We need the lower plate of a quadcopter's arm clamp, 500 a year. It presses four arms, each 10 mm wide, up against a plate above them. The arms lie on the diagonals and meet at the centre, which is the datum.

- M3 button screws, heads 5.7 mm across, come from below at (±29.4, ±29.4) and (±15.25, ±15.25) mm.
- M2 screws at (±10, ±10) must pass right through, heads included; the heads are 3.8 mm across.
- Each motor lifts with 8 N, 164 mm from the centre, so its arm tries to pivot about the outer screw.

The underside sits 8 mm above gravel, and the screw heads need at least 5 mm of that. Keep it light and cheap. We don't work carbon fibre.

The plate has to back up eight screws and can be open everywhere else. An arm's 8 N acts 122 mm outside its outer screw, and the inner screw is 20 mm further in, so the root presses down there with 8 x 122 / 20 = 49 N. That lands right beside a screw head, and 2 mm of sheet carries it.

I rout it from phenolic laminate: cheap, light, and no tooling for 500 a year.

The outline follows the load. Round lobes of 8.6 mm surround the outer screws and leave 1.4 mm beyond each head. Between the lobes the edge curves in, to 22 mm from the centre at front and rear and 28.8 mm at the sides. Two windows and a 12 mm centre hole take out material between the arms and where they meet.

M3 holes are 3.2 mm. The M2 passages are 4.4 mm, so a 3.8 mm head drops through, and 3.6 mm of web remains to the next M3 hole. With 1.65 mm heads, 6.3 mm stays free below.

The part in FreeCAD (millimetres):

```python
"""Clamp plate."""

import math
import FreeCAD as App
import Part
from FreeCAD import Vector

SIDES = (-1, 1)
PLATE_T = 2
STACK_PITCH, SMALL_PITCH = 30.5, 20  # the standard 30.5 and 20 mm board patterns
STACK_R = STACK_PITCH / math.sqrt(2)
M2_HEAD_ROOM = 4.4  # the 20 mm pattern's screws go in from below, through clamp plate and arm
LOBE_R = STACK_R + 20
LOBE_XY, LOBE_D = LOBE_R / math.sqrt(2), 8.6
WAIST_X = 28.8
M3_HOLE = 3.2
WAIST = (WAIST_X + 80, 0, -80)
LOBE = (LOBE_XY, LOBE_XY, LOBE_D / 2)
CLAMP_QUARTER = [WAIST, LOBE, (0, 54, -32)]
SIDE_WINDOW_QUARTER = [(18.3, 11.3, 1), (24.4, 17.6, 0.8), (23.2, 0, 80)]
CLAMP_HOLE_D = 12


def chain(arcs):
    """A face whose edge runs through arcs (start, middle, end), with a straight line from each to the next."""
    edges = []
    for (start, middle, end), following in zip(arcs, arcs[1:] + arcs[:1]):
        if (end - start).Length > 1e-6:
            edges.append(Part.Arc(start, middle, end).toShape())
        if (following[0] - end).Length > 1e-6:
            edges.append(Part.LineSegment(end, following[0]).toShape())
    return Part.Face(Part.Wire(edges))


def outline(corners):
    """A face through corners (x, y, radius); two roundings that would overlap share their side."""
    points, count = [Vector(x, y, 0) for x, y, _ in corners], len(corners)
    ways = [((points[k - 1] - p).normalize(), (points[(k + 1) % count] - p).normalize()) for k, p in enumerate(points)]
    halves = [back.getAngle(on) / 2 for back, on in ways]
    wanted = [corner[2] / math.tan(half) for corner, half in zip(corners, halves)]
    arcs = []
    for k, (p, (back, on), half) in enumerate(zip(points, ways, halves)):
        leg = wanted[k] * min(1, *[(points[n] - p).Length / (wanted[k] + wanted[n] + 1e-9) for n in (k - 1, (k + 1) % count)])
        middle = p + (back + on).normalize() * (leg * (1 - math.sin(half)) / math.cos(half))
        arcs.append((p + back * leg, middle, p + on * leg))
    return chain(arcs)


def belt(circles):
    """A face whose edge runs anticlockwise round circles (x, y, radius) like a belt; a negative radius is a hollow."""
    def heading(a, b):
        return math.atan2(b[1] - a[1], b[0] - a[0]) + math.asin((a[2] - b[2]) / math.dist(a[:2], b[:2]))
    arcs = []
    for k, (x, y, r) in enumerate(circles):
        come, go = heading(circles[k - 1], circles[k]), heading(circles[k], circles[(k + 1) % len(circles)])
        sweep = (go - come) % math.copysign(math.tau, r)
        arcs.append(tuple(Vector(x + r * math.sin(t), y - r * math.cos(t), 0) for t in (come, come + sweep / 2, go)))
    return chain(arcs)


def both_sides(half):
    return half + [(-x, y, r) for x, y, r in reversed(half) if x]


def both_ends(half):
    return half + [(x, -y, r) for x, y, r in reversed(half) if y]


def four_ways(quarter):
    return both_sides([(x, -y, r) for x, y, r in reversed(quarter) if y] + quarter)


def flipped(corners, sx=1, sy=1):
    return [(sx * x, sy * y, r) for x, y, r in corners]


def square(x, y):
    return [(-x, -y), (x, -y), (x, y), (-x, y)]


def side_windows():
    return [outline(flipped(both_ends(SIDE_WINDOW_QUARTER), sx=side)) for side in SIDES]


up = Vector(0, 0, PLATE_T)
plate = belt(four_ways(CLAMP_QUARTER)).extrude(up)

cutters = [window.extrude(up) for window in side_windows()]
cutters.append(Part.makeCylinder(CLAMP_HOLE_D / 2, PLATE_T))
for x, y in square(SMALL_PITCH / 2, SMALL_PITCH / 2):
    cutters.append(Part.makeCylinder(M2_HEAD_ROOM / 2, PLATE_T, Vector(x, y, 0)))
for x, y in square(LOBE_XY, LOBE_XY) + square(STACK_PITCH / 2, STACK_PITCH / 2):
    cutters.append(Part.makeCylinder(M3_HOLE / 2, PLATE_T, Vector(x, y, 0)))

result = plate.cut(cutters)
Part.show(result)
```
